A toothed belt is tightened by pushing the motor's sled along a steel deck with a screw. This part holds that screw.

Datum: deck surface, at the middle of the sled's rear edge; +y is the way the sled is pushed.

- The screw is an M6 x 60, threaded to its head, with a lock nut 5.2 mm high. It lies along y, 12 mm above the deck, and meets the edge of the 19 mm thick sled.
- The sled can shift 12 mm either way from the datum, and the screw must follow it.
- Load along the screw: 1.7 kN. At its peak the spindle takes 162 N m on a pulley of 61 mm radius, a belt pull of 2.65 kN, of which 200/311.6 acts along y.
- Once the belt is taut, other screws clamp the sled.
- 30 a year, one in each machine.

All the part does is carry a thread at the right height and pass the push into the deck. A small upright plate, laser-cut from S235 and welded down, is enough.

It stands 16 mm behind the sled's edge, so the sled can come back its full 12 mm without touching it. With the sled 12 mm forward, the screw's head is still 14 mm short of the lock nut.

The plate is 12.7 mm thick, which gives the M6 thread a length of about two diameters. The screw is turned under load, so I want that length. At the foot, 1700 N x 12 mm = 20 400 N mm acts on 50 x 12.7²/6 = 1344 mm³, only 15 N/mm².

The lug is 50 mm wide and 28 mm high, with its upper corners rounded to 8 mm. The hole is drilled and tapped after cutting.

The model, in CadQuery:

```python
"""Jack lug. The origin lies 110 mm ahead (+y) of the sled's rear edge and 91.05 mm above the deck."""

import cadquery as cq

PL13 = 12.7
PL19 = 19.05
REDUCER_FOOT = 72
REDUCER_H = PL19 + REDUCER_FOOT
SLED, JACK_LUG, JACK_GAP = (184, 220), (50, 28), 16  # a screw in a lug on the deck pushes the sled until the belt is taut
JACK_LUG_Y = (-SLED[1] / 2 - JACK_GAP - PL13, -SLED[1] / 2 - JACK_GAP)
JACK_SCREW_D = 6
JACK_SCREW_Z = 12 - REDUCER_H

w, h = JACK_LUG
result = (
    cq.Workplane("XZ", origin=(0, JACK_LUG_Y[1], h / 2 - REDUCER_H))
    .rect(w, h)
    .extrude(PL13)
    .edges("|Y")
    .edges(">Z")
    .fillet(8)
    .faces("<Y")
    .workplane(origin=(0, JACK_LUG_Y[0], JACK_SCREW_Z))
    .hole(JACK_SCREW_D)
)
```
